This comb spaces the upper ends of twelve cells in a drone's battery, carries the circuit board above them and guides the battery's catch. 300 a year.

z = 0 on the cells' ends, x along the battery. Cells are 21.4 mm thick, 23 mm apart, in rows of five, four and three at x = 183, 163.1 and 143.2, centred on y = 0. Copper links 8 mm wide are welded on from above: five between neighbours, and a tab on each outer cell of the row of three. Six thin wires come up between the cells. The case's posts, 10 mm wide, end at z = 0 at (124, 0) and (167, ±51.5); the lid's posts end at z = 1.2 above them, with 2.9 mm screws through both. The board's underside is at z = 6.2, its screw holes at (169.7, ±23) and (149.8, 11.5).

The catch is 19 mm wide, from x = 101.4 to 111, with its underside at z = 3. It slides 4 mm toward larger x against a spring of up to 7 N, centred at z = 12.2.

Cells, board and catch all need their places relative to one another, so one PA12 print holds them. Its sockets, openings and box would ask for a costly mould at 300 a year.

Each cell enters a socket of 21.8 mm by 5 mm. Above it lies a lip only 1.2 mm thick, opened for the welds and by slots 8.6 mm wide for links and tabs. Holes of 3.2 mm let the wires up.

The lip reaches out over the case's three posts, and its 1.2 mm fills the space below the lid's posts. The lid's screws therefore clamp the whole pack. Three pillars of 4.6 mm rise to z = 6.2 for the board, with 1.75 mm pilots for 2.2 mm screws.

At the nose stands a box, open in front and above. It is 19.5 mm wide inside, which leaves the catch 0.25 mm a side, and its floor is 0.2 mm below the catch. Its rear wall at x = 115 backs the spring and stops the catch after 4 mm.

A tongue 8 mm wide joins the box to the comb, but it thins to 1.2 mm at x = 120, just before the lid's post, and would be too weak alone. The spring's 7 N act 11.6 mm above the middle of that section: 81 N mm, or 42 MPa, where printed PA12 breaks at about 48. A thumb that pushes the catch hard onto its stop would go well past that. Two ribs 3 mm wide therefore carry the box, from z = 0 to 5 so that they stay 1.2 mm below the board, and at y = 4 to 7 on each side, which leaves the lid's 7 mm post 0.5 mm a side. They start at the box's front and run under its floor, so that they hold more than its thin rear wall, and end at x = 136, nearly 5 mm into the comb, whose edge is at x = 131.1 there. Even 30 N at the top of the wall, z = 17, gives only about 17 MPa in them behind the box.

CAD program (CadQuery, mm):

```python
"""Upper holder. z = 0 on the cells' upper ends. Its nose is the catch's guide."""

import math
import cadquery as cq

CLEAR = {2.2: 2.6, 2.5: 2.9, 2.9: 3.4, 3: 3.4, 4: 4.5}
PILOT = {2.2: 1.75, 2.9: 2.3}  # for thread-forming screws in nylon
CASE_NOSE = 100
CASE_WALL = 1.4
CASE_BOTTOM = -35
CASE_TOP = 56
CELL_D, CELL_L, CELL_PITCH, CELL_ROW_X = 21.4, 70.2, 23, 183  # 21700 cells in their sleeves
CELL_PAD_GAP = 1
STRING = [(2, -1), (1, -1.5), (0, -2), (0, -1), (1, -0.5), (2, 0), (1, 0.5), (0, 0), (0, 1), (0, 2), (1, 1.5), (2, 1)]  # row and place, in series
LINK_W = 8
TAB_L = 9
HOLDER_LIP = 1.2
HOLDER_GRIP = 5
WELLS, WELL_D = [(124, 0), (167, -51.5), (167, 51.5)], 10
BMS_Z = 45
CATCH_W = 15
CATCH_L = 9.6
CATCH_Z = 41.8
CATCH_TRAVEL = 4
NOSE_RIB_Y, NOSE_RIB_W, NOSE_RIB_H, NOSE_RIB_END = 4, 3, 5, 136  # past the lid's post and into the comb, below the board


def sin(angle):
    return math.sin(math.radians(angle))


def cos(angle):
    return math.cos(math.radians(angle))


def tan(angle):
    return math.tan(math.radians(angle))


CELLS = [(CELL_ROW_X - row * CELL_PITCH * cos(30), place * CELL_PITCH) for row, place in STRING]
CELL_Z = CASE_BOTTOM + CASE_WALL + CELL_PAD_GAP + HOLDER_LIP
CELL_TOP = CELL_Z + CELL_L
LINKS = list(zip(CELLS, CELLS[1:]))
GAP_X = CELL_PITCH * tan(30)  # from a cell to the gap between it and two neighbours
BMS_SCREWS = [(CELL_ROW_X - GAP_X, -CELL_PITCH), (CELL_ROW_X - GAP_X, CELL_PITCH), (CELLS[5][0] + GAP_X / 2, CELL_PITCH / 2)]
CATCH_BACK = CASE_NOSE + CASE_WALL + CATCH_L


def sense_point(i):
    """Where link i's sense wire rises to the board: from an upper link itself, from a lower one through the gap beside it; the last takes the gap on its link's other side, clear of a switch on the board."""
    (ax, ay), (bx, by) = LINKS[i]
    along, aside = (0.25 if i == 5 else 0.5, 0) if i % 2 else (0.5, (-1 if i == 10 else 1) * GAP_X / 2 / CELL_PITCH)
    return ax + along * (bx - ax) - aside * (by - ay), ay + along * (by - ay) + aside * (bx - ax)


SENSE = [sense_point(i) for i in range(len(LINKS))]


def block(x0, x1, y0, y1, z0, z1):
    return cq.Workplane("XY", origin=(x0, y0, z0)).box(x1 - x0, y1 - y0, z1 - z0, centered=False)


def posts(places, d, z0, z1):
    return cq.Workplane("XY", origin=(0, 0, z0)).pushPoints(places).circle(d / 2).extrude(z1 - z0)


def slot_between(a, b, width, z0, z1):
    angle = math.degrees(math.atan2(b[1] - a[1], b[0] - a[0]))
    return (
        cq.Workplane("XY", origin=((a[0] + b[0]) / 2, (a[1] + b[1]) / 2, z0))
        .slot2D(math.dist(a, b) + width, width, angle)
        .extrude(z1 - z0)
    )


def holder(links, tabs=()):
    """A comb for one end of the cells; they end on z = 0 and lie above it."""
    hexagon = (
        cq.Workplane("XY", origin=(0, 0, -HOLDER_LIP))
        .polygon(6, 2 * (CELL_PITCH / 2 + 0.6) / cos(30))
        .extrude(HOLDER_LIP + HOLDER_GRIP)
        .rotate((0, 0, 0), (0, 0, 1), 30)
    )
    comb = cq.Workplane("XY")
    for x, y in CELLS:
        comb = comb.union(hexagon.translate((x, y, 0)))
    comb = (
        comb.cut(posts(CELLS, CELL_D + 0.4, 0, HOLDER_GRIP))
        .cut(posts(SENSE[::2], 3.2, -HOLDER_LIP, HOLDER_GRIP))
        .cut(posts(WELLS, WELL_D + 0.4, -HOLDER_LIP, HOLDER_GRIP))
        .cut(posts(CELLS, 15, -HOLDER_LIP, 0))
    )
    for a, b in [*links, *tabs]:
        comb = comb.cut(slot_between(a, b, LINK_W + 0.6, -HOLDER_LIP, 0))
    return comb


TABS = [((x, y), (x - TAB_L * sin(30), y + math.copysign(TAB_L * cos(30), y))) for x, y in (CELLS[0], CELLS[-1])]

front, back, guide = CASE_NOSE + CASE_WALL + 0.2, CATCH_BACK + CATCH_TRAVEL, CATCH_W / 2 + 2.25
floor, top = CATCH_Z - 0.2 - CELL_TOP, CASE_TOP - 0.2 - CELL_TOP

part = holder(LINKS[1::2], TABS).mirror("XY")
for well, cells in zip(WELLS, (CELLS[5:6], CELLS[1:3], CELLS[9:11])):
    for cell in cells:
        arm = slot_between(well, cell, 8, 0, HOLDER_LIP).cut(posts(cells, 15, 0, HOLDER_LIP))
        for link in LINKS[1::2]:
            arm = arm.cut(slot_between(*link, LINK_W + 0.6, 0, HOLDER_LIP))
        part = part.union(arm)

part = (
    part.union(block(back - 2, WELLS[0][0], -4, 4, 0, HOLDER_LIP))
    .union(block(back - 2, WELLS[0][0] - 4, -4, 4, 0, floor + 1))
    .union(block(front, back + CASE_WALL, -guide - CASE_WALL, guide + CASE_WALL, floor - CASE_WALL, top))
)
for y in (-NOSE_RIB_Y - NOSE_RIB_W, NOSE_RIB_Y):  # these carry the catch's box, from under its floor
    part = part.union(block(front, NOSE_RIB_END, y, y + NOSE_RIB_W, 0, NOSE_RIB_H))

result = (
    part.cut(block(front, back, -guide, guide, floor, top))
    .cut(posts(WELLS, CLEAR[2.9], 0, HOLDER_LIP))
    .union(posts(BMS_SCREWS, 4.6, 0.6, BMS_Z - CELL_TOP))
    .cut(posts(BMS_SCREWS, PILOT[2.2], 0, BMS_Z - CELL_TOP))
)
```
